We need the bearing between a brake arm and the bicycle's fixed stud. Measure everything back from the hub's front face. The hub's bore is 10 mm, and ends at 10.6 mm in an 18 mm recess. The stud is 8 mm in diameter; its tip stands 0.3 mm in front of the hub, and its root is at 15.7 mm. There it steps up to a collar 10 mm across, which ends at the frame's face at 21.7 mm. A washer gets bolted hard on the stud's tip, and the arm must still swing freely.

The same piece has to carry a loose spring cover and a steel plate, both with 12.1 mm holes, lying together from 17.6 to 20.5 mm. They mustn't fall off before the brake is on the bike, and mustn't be pinched. Load: 830 N across the stud and 30 N·m of tipping. It gets wet, with grease only. 600,000 a year.

One turned piece does both jobs. Brass C260 runs on a greased steel stud and is ductile enough to flare; it is turned from tube, which saves drilling.

The front part is 10.04 mm outside, a 0.04 mm press in the hub, up to a shoulder that stops on the recess floor. The 8.1 mm bore closes by about 0.02 mm when pressed, leaving 0.08 mm of play. It ends at 15.7 mm, so the washer clamps the stud and the bush keeps 0.3 mm of end play. Tipping governs the pressure: 6 × 30,000 / (8.1 × 15.7²) ≈ 90 MPa at the bore's ends. The 830 N adds 830 / (8.1 × 15.7) ≈ 7 MPa at one of them, which makes 97 MPa, so wear there must be tested.

Behind that a tail with a 0.7 mm wall, 11.8 mm outside and 10.4 mm inside, clears the collar and carries cover and plate. A cone flares its end to 13.2 mm, starting at 20.6 mm, 0.1 mm behind the plate. The cone bottoms on the step in the bore, so the loose pieces take no force.

The part in FreeCAD (millimetres):

```python
"""Bush. A cone flares its tail, and bottoms on the step in its bore: cover and plate take no force and stay free."""

import FreeCAD as App
import Part
from FreeCAD import Vector

STUD_D = 8
STUD_L = 16
COLLAR_D = 10
COLLAR_L = 6
HUB_BORE = 10
RECESS_Y = 10.6
BUSH_D, BUSH_BORE, BUSH_L = HUB_BORE + 0.04, STUD_D + 0.1, STUD_L - 0.3  # pressing in closes the bore by 0.02
TAIL_D, TAIL_BORE, FLARE_H = 11.8, COLLAR_D + 0.4, 0.7
TAIL_L = BUSH_L + COLLAR_L - 0.3  # the flare stays clear of the frame's face
FLARE_Y = TAIL_L - FLARE_H - 0.1

bore, tail = TAIL_BORE / 2, TAIL_D / 2
points = [
    (BUSH_BORE / 2, 0), (BUSH_D / 2 - 0.2, 0), (BUSH_D / 2, 0.6), (BUSH_D / 2, RECESS_Y), (tail, RECESS_Y), (tail, FLARE_Y),
    (tail + FLARE_H, FLARE_Y + FLARE_H), (tail + FLARE_H, TAIL_L), (bore + FLARE_H - 0.2, TAIL_L), (bore, FLARE_Y + 0.3),
    (bore, BUSH_L), (BUSH_BORE / 2, BUSH_L),
]
profile = Part.makePolygon([Vector(r, 0, z) for r, z in points + points[:1]])
bush = Part.Face(profile).revolve(Vector(0, 0, 0), Vector(0, 0, 1), 360)

result = bush
Part.show(result)
```
